A hand-cranked worm tilts the cradle of a welding positioner. Needed is the gear on the cradle that this worm drives. The datum is the cradle's end face and the tilt axis; angles run anticlockwise, seen from the cradle.
- Worm: module 2, single start, right-handed, 26 mm pitch diameter, lead angle 4.4 degrees. Its axis is 73 mm from the tilt axis and 17 mm out from the end face.
- Ratio 60:1. The mesh travels from 247.5 to 340.5 degrees.
- A pivot flange, 61.92 mm across and 6 mm thick, stands on the end face to centre the gear. Its screws need access from outside.
- The end plate has M8 threads on a 44 mm radius at 210, 270 and 330 degrees, and a round edge of 54 mm radius.
- The frame's pivot boss begins 42 mm out.
- Torque held: 40 N m; greased, exposed to dust.
- 1,500 a year.

The worm meets only 93 degrees of this gear, so half a wheel is enough. A whole wheel is hobbed, because that keeps the cut even, and the idle half is cut away afterwards. This saves about 1 kg on the cradle.

The pitch radius is 60 mm, so 40 N m puts 667 N on the teeth. They touch the worm over a small spot, which is why the part is C45 with hardened teeth. Our hobbing machine can't feed the hob in radially, so the teeth run straight across at the worm's lead angle. Their tips are hollowed by 0.8 mm.

The 28 mm wide rim is centred on the worm. A 3 mm step of 54 mm radius keeps the teeth off the end plate. The 62 mm bore fits over the pivot flange and leaves its screws open. Three M8 screws sit in counterbores 9 mm deep, so their heads don't stand out toward the frame.

The part in CadQuery (millimetres):

```python
"""Sector. Half a worm wheel with a hollowed rim. It and the worm are hardened to 50 HRC, for 1330 MPa on one tooth at the rated load.
The hob can't be sunk in radially, so the teeth run straight across, as a helical gear's.
z = 0 is level with the worm's axis, 17 mm out from the cradle's end face; z points toward the cradle."""

from math import acos, atan2, cos, degrees, pi, radians, sin, tan
import cadquery as cq

LEAD_IN = 0.5
CLEAR = {3: 3.4, 4: 4.5, 5: 5.5, 6: 6.6, 8: 9}
TRUNNION_D = 62
SECTOR_LOBE = 54
WORM_M, WORM_PITCH_D, SECTOR_TEETH, WORM_BACKLASH = 2, 26, 60, 0.2
WORM_HELIX = degrees(atan2(WORM_M, WORM_PITCH_D))
SECTOR_R = WORM_M * SECTOR_TEETH / 2
SECTOR_W, SECTOR_HUB, SECTOR_THROAT, SECTOR_SCREW_R, SECTOR_SCREWS = 28, 3, 0.8, 44, (210, 270, 330)
CBORE_D, CBORE_DEEP = 14, 9


def polar(r, angle):
    return r * cos(radians(angle)), r * sin(radians(angle))


def tooth_gap(workplane, module, teeth, backlash):
    """One involute gap, 20 degrees, half a pitch from the tooth on +x."""
    pitch, alpha = module * teeth / 2, radians(20)
    base, root, tip = pitch * cos(alpha), pitch - 1.25 * module, pitch + 1.1 * module
    involute = lambda r: tan(acos(base / r)) - acos(base / r)
    half = lambda r: degrees((pi * module / 2 + backlash) / (2 * pitch) + involute(r) - involute(pitch))
    middle = 180 / teeth
    point = lambda r, side: polar(r, middle + side * half(r))
    flank = (root + tip) / 2
    return (
        workplane.moveTo(*point(root, -1))
        .threePointArc(point(flank, -1), point(tip, -1))
        .threePointArc(point(tip, 0), point(tip, 1))
        .threePointArc(point(flank, 1), point(root, 1))
        .threePointArc(point(root, 0), point(root, -1))
        .close()
    )


tip, half, twist = SECTOR_R + WORM_M, SECTOR_W / 2, degrees(SECTOR_W * tan(radians(WORM_HELIX)) / SECTOR_R)
bore, top = TRUNNION_D / 2, half + SECTOR_HUB

sector = (
    cq.Workplane("XZ")
    .moveTo(bore + LEAD_IN, -half)
    .lineTo(tip, -half)
    .lineTo(tip, 2 - half)
    .threePointArc((tip - SECTOR_THROAT, 0), (tip, half - 2))
    .lineTo(tip, half)
    .lineTo(SECTOR_LOBE, half)
    .lineTo(SECTOR_LOBE, top)
    .lineTo(bore + LEAD_IN, top)
    .lineTo(bore, top - LEAD_IN)
    .lineTo(bore, LEAD_IN - half)
    .close()
    .revolve(180, (0, 0, 0), (0, -1, 0))
)

gap = tooth_gap(cq.Workplane("XY", origin=(0, 0, -half)), WORM_M, SECTOR_TEETH, WORM_BACKLASH / 2).twistExtrude(SECTOR_W, twist)
for i in range(SECTOR_TEETH // 2):
    sector = sector.cut(gap.rotate((0, 0, 0), (0, 0, 1), 180 + i * 360 / SECTOR_TEETH - twist / 2))

# seen from below, so the angles run the other way
underside = cq.Workplane(cq.Plane(origin=(0, 0, -half), xDir=(1, 0, 0), normal=(0, 0, -1)))
sector = (
    sector.copyWorkplane(underside)
    .pushPoints([polar(SECTOR_SCREW_R, -a) for a in SECTOR_SCREWS])
    .cboreHole(CLEAR[8], CBORE_D, CBORE_DEEP)
)

result = sector
```
